An aquarium pump is clamped to the pane by magnets. This is the body of the half outside the glass, which the user moves by hand.

- Holds two neodymium blocks, 60 x 20 x 6 mm, centred 64 mm either side of the middle, long sides in line.
- Their faces must lie as near the glass as possible. Between them and the pane come only a 1 mm ABS lid, set into this part, and 1 mm rubber pads.
- Each block pulls toward the glass with about 20 N through 12 mm, about 40 N through 6 mm.
- The inner half is 202 x 31 mm; this one shouldn't show beyond it.
- With pads, at most 15 mm may stand off the glass.
- Wet fingers must get a grip to slide it and lift it off.
- Splashes of salt water.
- 30,000 a year.

The magnets pull against the lid, so the body's work is to place them, take the lid and give fingers a hold.

It is an ABS tray, injection moulded and open toward the glass, 198 x 27 x 9 mm. That keeps it within the inner half's outline and, with pads, 10 mm off the pane. ABS also lets the lid be welded in. A 1 mm rebate takes the lid flush.

Pockets 60.2 x 20.2 mm, cut into thin cross ribs, hold each block with 0.1 mm a side. They are 6.1 mm deep behind the lid, so the magnets lie directly against it. The ribs also stiffen the tray, and at under 1.2 mm against a 1.9 mm roof they limit sink marks.

In the middle, where there is no magnet, the sides curve in to a 20 mm waist for finger and thumb. The walls are 2.2 mm, with 1 degree of draft.

The model, in FreeCAD:

```python
"""Dry holder."""

import math

import FreeCAD as App
import Part
from FreeCAD import Vector

DRAFT, FINE_DRAFT = 1, 0.55
DRY_SIZE = (198, 27, 9)
DRY_WAIST = (44, 10)
SHELL_WALL = 2.2
LID = 1
LID_RIM = 1.1
MAGNET_PLAY = 0.2
RESIN_BED = 0.4
MAGNET_AT = 64
MAGNET_SIZE = (60, 20)
DRY_MAGNET = 6


def shell_outline(size, inset, z):
    r = 4 - inset
    x, y = size[0] / 2 - 4, size[1] / 2 - 4
    arcs = [
        Part.makeCircle(r, Vector(cx, cy, z), Vector(0, 0, 1), start, start + 90)
        for cx, cy, start in ((x, y, 0), (-x, y, 90), (-x, -y, 180), (x, -y, 270))
    ]
    edges = []
    for arc, following in zip(arcs, arcs[1:] + arcs[:1]):
        side = Part.makeLine(arc.Vertexes[-1].Point, following.Vertexes[0].Point)
        edges += [arc, side]
    return Part.Wire(edges)


def shell_body(size, height, waist=None, inset=0, draft=0):
    narrowing = height * math.tan(math.radians(draft))
    outline = shell_outline(size, inset, 0)
    if draft:
        top = shell_outline(size, inset + narrowing, height)
        body = Part.makeLoft([outline, top], True, True)
    else:
        body = Part.Face(outline).extrude(Vector(0, 0, height))
    if waist:
        sag = size[1] / 2 - waist[1]
        r = (waist[0] ** 2 + sag ** 2) / (2 * sag)
        for y in (-waist[1] - r, waist[1] + r):
            if draft:
                cutter = Part.makeCone(
                    r + inset, r + inset + narrowing, height, Vector(0, y, 0)
                )
            else:
                cutter = Part.makeCylinder(r + inset, height, Vector(0, y, 0))
            body = body.cut(cutter)
    return body


def rectangle(length, width, x, z):
    a, b = length / 2, width / 2
    return Part.makePolygon([
        Vector(x - a, -b, z),
        Vector(x + a, -b, z),
        Vector(x + a, b, z),
        Vector(x - a, b, z),
        Vector(x - a, -b, z),
    ])


def shell_room(size, depth, waist=None):
    """The inside of a magnet tray, behind its lid: ribs, and two pockets."""
    end = MAGNET_SIZE[0] / 2 + 0.55
    spread = depth * math.tan(math.radians(FINE_DRAFT))
    room = shell_body(size, LID + depth, waist, SHELL_WALL, DRAFT)

    ribs = (12, *(MAGNET_AT + x for x in (-end, -14, 14, end)))
    foot = LID + RESIN_BED
    y = -size[1] / 2
    rib = Part.Face(Part.makePolygon([
        Vector(-1.05 / 2, y, foot),
        Vector(1.05 / 2, y, foot),
        Vector(1.05 / 2 + spread, y, foot + depth),
        Vector(-1.05 / 2 - spread, y, foot + depth),
        Vector(-1.05 / 2, y, foot),
    ])).extrude(Vector(0, size[1], 0))
    for x in ribs:
        for way in (1, -1):
            room = room.cut(rib.translated(Vector(way * x, 0, 0)))

    # the pockets are widest at the lid
    length, width = (side + MAGNET_PLAY for side in MAGNET_SIZE)
    pockets = [
        Part.makeLoft([
            rectangle(length + 2 * spread, width + 2 * spread, x, LID),
            rectangle(length, width, x, LID + depth),
        ], True, True)
        for x in (-MAGNET_AT, MAGNET_AT)
    ]
    return room.multiFuse(pockets).removeSplitter()


size = DRY_SIZE
depth = DRY_MAGNET + 0.1
waist = DRY_WAIST

shell = shell_body(size, size[2], waist, draft=DRAFT)
top = max(shell.Faces, key=lambda face: face.CenterOfMass.z)
shell = shell.makeFillet(1.2, top.Edges)
lid = shell_body(size, LID, waist, LID_RIM)

result = shell.cut(lid).cut(shell_room(size, depth, waist)).removeSplitter()
Part.show(result)
```
